The lower run of a demolition robot's rubber track needs wheels that press it to the ground between sprocket and idler.

- Axle: fixed, 62 mm above the track's inner face, between frame plates 88 mm apart. Its 20 mm seats begin at shoulders 25 mm in diameter and 56 mm apart.
- Bearings: two sealed 6204 with C3 clearance (20 x 47 x 14 mm), one against each shoulder. Their inner rings slide on the axle.
- Track: two rows of guide horns, 22 mm high. Their outer faces lie 29 mm either side of the middle, and the wheel must straddle them.
- Load: up to 5.4 kN on one wheel when the machine rocks over an edge.
- Rolling speed 0.6 m/s, in grit and water.
- Four per machine, 200 a year.

The horns decide the shape. The wheel runs on two rims outside them, with a waist between. I turn it from a sawn slug of C45, which stands up to grit better than mild steel.

The rims are 124 mm in diameter, to suit the axle's height, and 10 mm wide. They start 32 mm from the middle, which leaves 3 mm beside the horns. The 72 mm waist lies 26 mm below the rims, so the 22 mm horns pass with 4 to spare. Overall length is 84 mm, 2 clear of each frame plate.

Each end has a seat for its 6204, bored 0.02 under size to hold the outer ring. One seat is 14 mm deep and the other 14.5, so the second ring stops short of its shoulder and the pair cannot be jammed endways. Between them a 40 mm bore clears the axle. If the whole 5.4 kN comes on one rim, the bearing beside it carries about 5.6, still within a 6204's static rating of about 6.6.

The model, in CadQuery:

```python
"""Roller."""

import cadquery as cq

ROLLER_R = 62
ROLLER_W = 84
ROLLER_RIM = 10
ROLLER_WAIST = 72
WHEEL_PRESS = 0.02
SEAT_FLOAT = 0.5
B6204 = (20, 28.6, 47, 14)


def spin(profile):
    """Revolves a profile drawn in the XZ plane."""
    return cq.Workplane("XZ").polyline(profile).close().revolve(360, (0, 0, 0), (0, 1, 0))


def wheel_seat(way):
    """The 6204 seat at one end of the wheel, from its mouth inward."""
    seat, end, depth = (B6204[2] - WHEEL_PRESS) / 2, ROLLER_W / 2, B6204[3] + SEAT_FLOAT * (way < 0)
    return [(r, way * z) for r, z in [(seat + 0.5, end), (seat, end - 0.5), (seat, end - depth), (20, end - depth)]]


def wheel_bore():
    return wheel_seat(1) + wheel_seat(-1)[::-1]


end = ROLLER_W / 2
half = [(ROLLER_WAIST / 2, end - ROLLER_RIM), (ROLLER_R, end - ROLLER_RIM), (ROLLER_R, end - 1), (ROLLER_R - 1, end)]
roller = spin([(r, -z) for r, z in half[::-1]] + half + wheel_bore())

result = roller
```
